This plate holds a gear motor beside a robot's flipper shaft; 60 a year. Datum: shaft axis, x forward, y up, z from the motor's face to the hull's side wall at z = 50.

- Motor: axis (-54.1, -14.5), pilot 31.93 × 2.5, four M5 threads on 52.
- Pinion: needle bearing 32 × 12 on the motor's axis, ending near z = 15.
- Gear: 84 across, z = 17.5 to 33.5. Its hub runs in a bush 39 across, with a flange 2 thick under the gear.
- Bridge with the pinion's other bearing: z = 35 to 50, M6 clearance holes at (-60, 28) and (-81.5, -38), 5 mm dowel holes 10 further forward.
- Wall: 7 mm holes at those two points and at (44, ±27).
- Encoder: M3 at (40, ±8), motor side.

The floor is at y = -49 and rises at 45° from x = 37. The teeth push with 4.5 kN. The plate must align itself to the shaft before it is tightened.

The teeth load gear and pinion with 4.5 kN, so their distance of 56 has to be exact and stay so. I mill the plate from a 6061 billet and cut both seats in one set-up.

The plate is 15 thick, which houses the bush and the needle bearing. The pinion's seat of 31.97 runs right through: the bearing sits in front and the motor's pilot behind, so they share one axis.

Two round legs of 15 reach the wall at (44, ±27). They pass the gear's teeth with 2.1 to spare. Two oblong pillars end at z = 35 and carry the bridge; each holds an M6 thread and a dowel, which keeps the pinion's two bearings in line.

M6 screws in the wall's 7 mm holes let the plate shift by 0.5 to find the shaft. The lower front corner is cut off for the rising floor.

The part in CadQuery (millimetres):

```python
"""Flipper motor plate."""

import math
import cadquery as cq


class DOWEL:
    tight = 4.98  # the reamed holes in which hardened pins stay


class FLIPPER_GEARS:
    module = 1.75
    wheel = 46
    pinion = 18
    angle = 195


class MOTOR_PLATE:
    y = -92
    t = 15
    x = (-90, 52.5)
    z = (-48, 36)
    corner = 17
    leg = 15
    legs = [(44, 27), (44, -27)]
    pillars = [(-60, 28), (-81.5, -38)]
    dowel = 10
    pcd = 52


class GEAR_BUSH:
    d = 39


class READER:
    gap = 1
    hole = 15.5
    span = 16


PITCH = {2: 0.4, 2.5: 0.45, 3: 0.5, 4: 0.7, 5: 0.8, 6: 1, 8: 1.25, 10: 1.5}
CLEAR = {2: 2.4, 2.5: 2.9, 3: 3.4, 4: 4.5, 5: 5.5, 6: 6.6, 8: 9}
HULL_HALF = 150
SIDE_T = 8
INNER_HALF = HULL_HALF - SIDE_T
NEEDLE_SEAT = 31.97
BRIDGE_Z = 35


def polar(radius, angle):
    return radius * math.cos(math.radians(angle)), radius * math.sin(math.radians(angle))


def ring_of(pcd, count, start=0):
    return [polar(pcd / 2, start + 360 * k / count) for k in range(count)]


def centres(gears):
    return gears.module * (gears.wheel + gears.pinion) / 2


def tap_depth(m):
    return 2 * m + 1.5


def level(z):
    """An upward workplane at height z."""
    return cq.Workplane("XY", origin=(0, 0, z))


def tap(m):
    """A blind thread, with the tap drill's hole two pitches deeper, as sizes for cboreHole."""
    depth = tap_depth(m)
    return round(m - PITCH[m], 2), m, depth, depth + 2 * PITCH[m]


def reader_screws(ring):
    return [(ring / 2 + READER.gap + READER.hole, s * READER.span / 2) for s in (-1, 1)]


FLIPPER_MOTOR_AT = polar(centres(FLIPPER_GEARS), FLIPPER_GEARS.angle)
BRIDGE_DOWELS = [(x + MOTOR_PLATE.dowel, y) for x, y in MOTOR_PLATE.pillars]
FLIPPER_RING, PLATE_FOOT = 47, INNER_HALF + MOTOR_PLATE.y


def make_flipper_motor_plate():
    """Stands on two legs and the bridge on the hull's side wall. The screws through the wall are tightened when the shaft lies in its outer bearings, so the plate's bush lines up with it."""
    p, (x, y), (x0, x1), (low, high) = MOTOR_PLATE, FLIPPER_MOTOR_AT, MOTOR_PLATE.x, MOTOR_PLATE.z
    underside = cq.Workplane(cq.Plane(origin=(0, 0, 0), xDir=(1, 0, 0), normal=(0, 0, -1)))

    plate = (
        cq.Workplane("XY")
        .polyline([(x0, low), (x1 - p.corner, low), (x1, low + p.corner), (x1, high), (x0, high)])
        .close()
        .extrude(p.t)
        .edges("|Z")
        .filter(lambda e: abs(e.Center().x - (x1 - p.corner)) > 1)
        .fillet(8)
    )
    plate = (
        plate.copyWorkplane(level(p.t))
        .pushPoints(p.legs)
        .circle(p.leg / 2)
        .extrude(PLATE_FOOT - p.t)
        .copyWorkplane(level(p.t))
        .pushPoints([(a + p.dowel / 2, b) for a, b in p.pillars])
        .slot2D(p.dowel + p.leg, p.leg)
        .extrude(BRIDGE_Z - p.t)
    )

    # seats with their lead-ins, and holes for ISO 10642 screws
    plate = (
        plate.copyWorkplane(level(p.t))
        .pushPoints([(0, 0)])
        .cskHole(GEAR_BUSH.d, GEAR_BUSH.d + 1, 90, p.t)
        .copyWorkplane(level(p.t))
        .pushPoints([(x, y)])
        .cskHole(NEEDLE_SEAT, NEEDLE_SEAT + 1, 90, p.t)  # for the needle bearing and, behind it, the motor's pilot
        .copyWorkplane(level(p.t))
        .pushPoints([(x + a, y + b) for a, b in ring_of(p.pcd, 4)])
        .cskHole(CLEAR[5], 2.24 * 5 + 0.1, 90, p.t)
    )

    return (
        plate.copyWorkplane(underside)
        .pushPoints(reader_screws(FLIPPER_RING))
        .cboreHole(*tap(3))
        .copyWorkplane(level(PLATE_FOOT))
        .pushPoints(p.legs)
        .cboreHole(*tap(6))
        .copyWorkplane(level(BRIDGE_Z))
        .pushPoints(p.pillars)
        .cboreHole(*tap(6))
        .copyWorkplane(level(BRIDGE_Z))
        .pushPoints(BRIDGE_DOWELS)
        .hole(DOWEL.tight, BRIDGE_Z)
    )


result = make_flipper_motor_plate()
```
